This link joins a wafer robot's wrist to its elbow, 347.8 mm apart. Datum: the wrist pivot, x toward the elbow, z = 0 one millimetre above the wrist plate.

Wrist: two 25 × 32 × 4 bearings from z = 1, under a 48 × 4 lid with six M3 on a 42 circle. Elbow: two 25.4 × 34.925 × 4.763 bearings from z = −7.5, under a 48 × 2 lid, hollowed 1.03 deep over them, with six M2.5 on a 41 circle. Each lid sits on a 0.5 shim. Another link's eye starts at z = 4 there, and nothing may go below z = −10.

Steel bands 5.5 wide wrap the wrist end at radius 26, centred at z = 3.3 and 9.7; a twin drum turns 53 mm away. The lower band ends on a flat leaving the drum at −67°, under an M2.5 screw 15 mm along and a 1.5 mm peg 3.1 nearer the drum. The upper one ends on a lever that hooks behind a step on the +y side and is drawn in by an M3 at x = 27.8.

Bending reaches about 4.8 N m at the elbow: 3.5 from the 10 N payload, the rest from the weight of wrist and link. Vacuum, 120 °C, 200 a year, no dies; sag matters.

The elbow eye has to pass under another link while the drum stays at wrist height, so the link is cranked. The beam lies at z = 0 to 13 and the eye at −9 to 3. The two levels overlap for about 32 mm of length.

It is milled and bored from 6061-T6 with no tooling. The beam is 32 mm wide with open lattice pockets 10.5 mm deep, leaving a 2.5 mm floor, 2 mm ribs and side walls of at least 2 mm. Stress is about 29 MPa even with the full elbow moment. The elbow end, where the moment peaks, is 12 mm thick and has no lattice.

The drum is 52 mm across, 1 mm from its twin. Bearing seats are 0.02 mm tight at room temperature, with a lip below, and the recess above takes lid and shim. At 120 °C the aluminium outgrows the steel rings by 0.04 to 0.05 mm, so the seats are then 0.02 to 0.03 mm loose and the lids' nip has to hold the rings. The band's flat has a thread and a peg hole 3.1 mm ahead of it; on the other side, a 2.5 mm step gives the lever its footing.

CAD program (build123d, mm):

```python
"""Front left forearm."""

from math import cos, radians, sin
from build123d import *

FOREARM = 347.8
EDGE = 0.3
DOWEL_GRIP = 0.02
REAM_RUNOUT = 0.5
TAP_DRILL = {2.5: 2.05, 3: 2.5, 4: 3.3, 5: 4.2}
FLOOR_R = 1
FORE_W, FORE_T, DRUM_D = 32, 13, 52
FORE_LATTICE, FORE_FIRST, FORE_CELLS, FORE_POCKET_DEPTH = (32.4, 21, 4, 2, 14), 53.5, 5, 10.5
FORE_DIAMONDS = [FORE_FIRST + k * FORE_LATTICE[0] for k in range(FORE_CELLS)]
FORE_TRIANGLES = [FORE_FIRST + (k - 0.5) * FORE_LATTICE[0] for k in range(FORE_CELLS + 1)]
CRANK_FROM, CRANK_R, CRANK_DIAMOND = 216, 3, 232.5
EYE_D, EYE_T, EYE_BLEND_R = 52, 12, 12  # the elbow end bears the greatest moment and is solid
FRONT_EYE = -9  # underside of the eye that is cranked down
PIN_HOLE, PIN_HOLE_D, PIN_HOLE_DEPTH = (26.5, -4.4), 1.8, 4
CORNER_R = 1.6  # inside corners of the drum's steps
ANCHOR_ANGLE, ANCHOR_FLAT, ANCHOR_STEP, ANCHOR_RUNOUT = 67, 19.2, 1.3, 36
ANCHOR_T = 1.2
ANCHOR_AT = 15
HEEL_ANGLE, HEEL_FLAT, HEEL_NOTCH, HEEL_R = -76, 11, 2.5, 1.1
HEEL_STEP, FLARE_ROOT, FLARE_RUNOUT = (17.8, -19.4), (17.8, -17.4), 31
TAB_SCREW_X = 27.8
UPPER_BAND = 9.7
LOWER_BAND = 3.3
PEG_D = 1.5
PEG_L = 4
PEG_AHEAD = 3.1
ANCHOR_THREAD, ANCHOR_DRILLED, TAB_THREAD, TAB_DRILLED = 4.5, 5.2, 7, 8.5
WRIST_BEARING = (25, 32, 4, 1.2, 2)  # 6705
ELBOW_BEARING = (25.4, 34.925, 4.763, 1.8, 2.38)  # thin section AA, 1 x 1 3/8 x 3/16 inch
SEAT_GRIP = 0.02  # N6 seats: the forearm is warmed to take its bearings
SHIM_T = 0.5
LID_NIP = 0.05
WRIST_LIP = 1
ELBOW_LIP = 1.5
CAP_D, CAP_T, CAP_PLAY, CAP_CIRCLE, CAP_SCREW_ANGLES = 48, 4, 0.4, 42, range(-14, 346, 60)
COVER_D, COVER_T, COVER_CIRCLE, COVER_SCREW_ANGLES = 48, 2, 41, range(30, 360, 60)
LID_GAP = SHIM_T + LID_NIP
PEG_DEPTH = PEG_L - ANCHOR_T
RIGHT, LEFT = 1, -1
BELOW = (Align.CENTER, Align.CENTER, Align.MAX)


def on_circle(d, angles, hand=RIGHT):
    return [(d / 2 * cos(radians(a)), hand * d / 2 * sin(radians(a))) for a in angles]


def on_flat(angle, along, lift=0):
    """A point of the tangent that leaves a drum at that angle and runs toward the elbow."""
    a, r, way = radians(angle), DRUM_D / 2 + lift, 1 if angle > 0 else -1
    return r * cos(a) + way * along * sin(a), r * sin(a) - way * along * cos(a)


def flank(point, angle, z, hand=RIGHT):
    """A plane on an upright face: its normal points outward at that angle, and its x axis toward +x."""
    a, way = radians(angle), 1 if angle > 0 else -1
    return Plane((point[0], hand * point[1], z), (way * sin(a), -way * hand * cos(a), 0), (cos(a), hand * sin(a), 0))


def band_levels(hand):
    """Heights of a forearm's anchor and of its tension tab."""
    return (UPPER_BAND, LOWER_BAND)[::hand]


def anchor_plane(hand, lift=0, ahead=0):
    return flank(on_flat(ANCHOR_ANGLE, ANCHOR_AT - ahead, lift), ANCHOR_ANGLE, band_levels(hand)[0], hand)


def tension_plane(hand, y):
    return flank((TAB_SCREW_X, y), -90, band_levels(hand)[1], hand)


def bearing_seat(bearing):
    return bearing[1] - SEAT_GRIP


def outer_shoulder(bearing):
    return round(bearing[1] - 2 * bearing[3] + 0.4, 1)


def rounded(corners):
    """A polygon through (x, y) and (x, y, radius) corners."""
    points = [c[:2] for c in corners]
    turning = sum(a[0] * b[1] - b[0] * a[1] for a, b in zip(points, points[1:] + points[:1]))
    with BuildSketch() as polygon:
        Polygon(*(points if turning > 0 else points[::-1]), align=None)
        for x, y, r in (c for c in corners if len(c) == 3):
            fillet(polygon.vertices().sort_by_distance((x, y, 0))[0], r)
    return polygon.sketch


def blind_hole(d, depth):
    Cylinder(d / 2, depth, align=BELOW, mode=Mode.SUBTRACT)


def tapped_hole(d, thread, drilled):
    Hole(d / 2, 1)
    blind_hole(d, thread)
    blind_hole(TAP_DRILL[d], drilled)


def rims(part, *wanted):
    """The round edges of each (diameter, height)."""
    circles = [e for e in part.edges().filter_by(GeomType.CIRCLE) if e.is_closed]
    return [e for e in circles for d, z in wanted if abs(2 * e.radius - d) < 1e-3 and abs(e.arc_center.Z - z) < 1e-3]


def diamond(lattice):
    _, side, r, _, _ = lattice
    with BuildSketch() as cell:
        RectangleRounded(side, side, r, rotation=45)
    return cell.sketch


def triangle(lattice, side):
    """The pocket that the crossed ribs leave between two diamonds, on that side of the link."""
    pitch, square, r, rib, reach = lattice
    apex = (square / 2 + rib) / sin(radians(45)) - pitch / 2
    return rounded([(0, side * apex, r), (reach - apex, side * reach, r), (apex - reach, side * reach, r)])


def pocket(outline, depth):
    with BuildPart() as room:
        extrude(outline, depth, dir=(0, 0, -1))
        fillet(room.edges().group_by(Axis.Z)[0], FLOOR_R)
    return room.part


def lattice_pockets(lattice, diamonds, triangles, top, depth):
    cells = [(x, diamond(lattice)) for x in diamonds] + [(x, triangle(lattice, side)) for x in triangles for side in (1, -1)]
    add([pocket(Pos(x, 0, top) * outline, depth) for x, outline in cells], mode=Mode.SUBTRACT)


def forearm_outline(hand):
    """Drum with the anchor's flat and the tab's heel step, beam, and elbow eye."""
    half = FORE_W / 2
    corners = [(0, 0), on_flat(HEEL_ANGLE, 0), (*on_flat(HEEL_ANGLE, HEEL_FLAT), HEEL_R),
               (*on_flat(HEEL_ANGLE, HEEL_FLAT, -HEEL_NOTCH), CORNER_R), HEEL_STEP, (*FLARE_ROOT, CORNER_R),
               (FLARE_RUNOUT, -half, EYE_BLEND_R), (FOREARM, -half), (FOREARM, half), (ANCHOR_RUNOUT, half, EYE_BLEND_R),
               on_flat(ANCHOR_ANGLE, ANCHOR_FLAT + ANCHOR_STEP / 2, ANCHOR_STEP),
               (*on_flat(ANCHOR_ANGLE, ANCHOR_FLAT), CORNER_R), on_flat(ANCHOR_ANGLE, 0)]
    beam = rounded([(c[0], hand * c[1], *c[2:]) for c in corners])
    mouth = rounded([(0, 0), *on_circle(2 * DRUM_D, (HEEL_ANGLE, 0, ANCHOR_ANGLE), hand)])
    with BuildSketch() as outline:
        Circle(DRUM_D / 2)
        add(mouth, mode=Mode.SUBTRACT)
        add(beam)
        with Locations((FOREARM, 0)):
            Circle(EYE_D / 2)
        fillet(outline.vertices().filter_by_position(Axis.X, FOREARM - EYE_D / 2, FOREARM - 1), EYE_BLEND_R)
    return outline.sketch


def drum_level(hand):
    """What lies at the drum's height; it ends round, to clear the other forearm."""
    whole = forearm_outline(hand)
    with BuildSketch() as outline:
        add(whole)
        with Locations((CRANK_DIAMOND, 0)):
            Rectangle(FOREARM, DRUM_D, align=(Align.MIN, Align.CENTER), mode=Mode.SUBTRACT)
            Circle(FORE_W / 2)
    return outline.sketch


def eye_level(hand):
    whole = forearm_outline(hand)
    with BuildSketch() as outline:
        add(whole)
        with Locations((CRANK_FROM, 0)):
            Rectangle(FOREARM, DRUM_D, align=(Align.MIN, Align.CENTER), mode=Mode.INTERSECT)
        fillet(outline.vertices().group_by(Axis.X)[0], CRANK_R)
    return outline.sketch


hand = LEFT
eye = FRONT_EYE

eye_top = eye + EYE_T
with BuildPart() as arm:
    extrude(drum_level(hand), FORE_T)
    extrude(Plane.XY.offset(eye) * eye_level(hand), EYE_T)
    for x, top, lid, lid_t, bearing, seat in ((0, FORE_T, CAP_D, CAP_T, WRIST_BEARING, WRIST_LIP),
                                              (FOREARM, eye_top, COVER_D, COVER_T, ELBOW_BEARING, eye + ELBOW_LIP)):
        with Locations((x, 0, top)):
            blind_hole(lid + CAP_PLAY, lid_t + LID_GAP)
            CounterBoreHole(outer_shoulder(bearing) / 2, bearing_seat(bearing) / 2, top - seat)
        chamfer(rims(arm, (bearing_seat(bearing), top - lid_t - LID_GAP)), EDGE)
    with Locations(on_circle(CAP_CIRCLE, CAP_SCREW_ANGLES, hand)):
        Hole(3 / 2)
    with Locations((FOREARM, 0)), Locations(on_circle(COVER_CIRCLE, COVER_SCREW_ANGLES)):
        Hole(2.5 / 2)
    with Locations((PIN_HOLE[0], hand * PIN_HOLE[1], FORE_T)):
        blind_hole(PIN_HOLE_D, PIN_HOLE_DEPTH)
    with Locations(anchor_plane(hand)):
        tapped_hole(2.5, ANCHOR_THREAD, ANCHOR_DRILLED)
    with Locations(anchor_plane(hand, ahead=PEG_AHEAD)):
        blind_hole(PEG_D - DOWEL_GRIP, PEG_DEPTH + REAM_RUNOUT)
    with Locations(tension_plane(hand, -FORE_W / 2)):
        tapped_hole(3, TAB_THREAD, TAB_DRILLED)
    lattice_pockets(FORE_LATTICE, FORE_DIAMONDS, FORE_TRIANGLES, FORE_T, FORE_POCKET_DEPTH)
    if eye_top < FORE_T:
        lattice_pockets(FORE_LATTICE, [CRANK_DIAMOND], [], FORE_T, FORE_T - eye_top)

result = arm.part
```
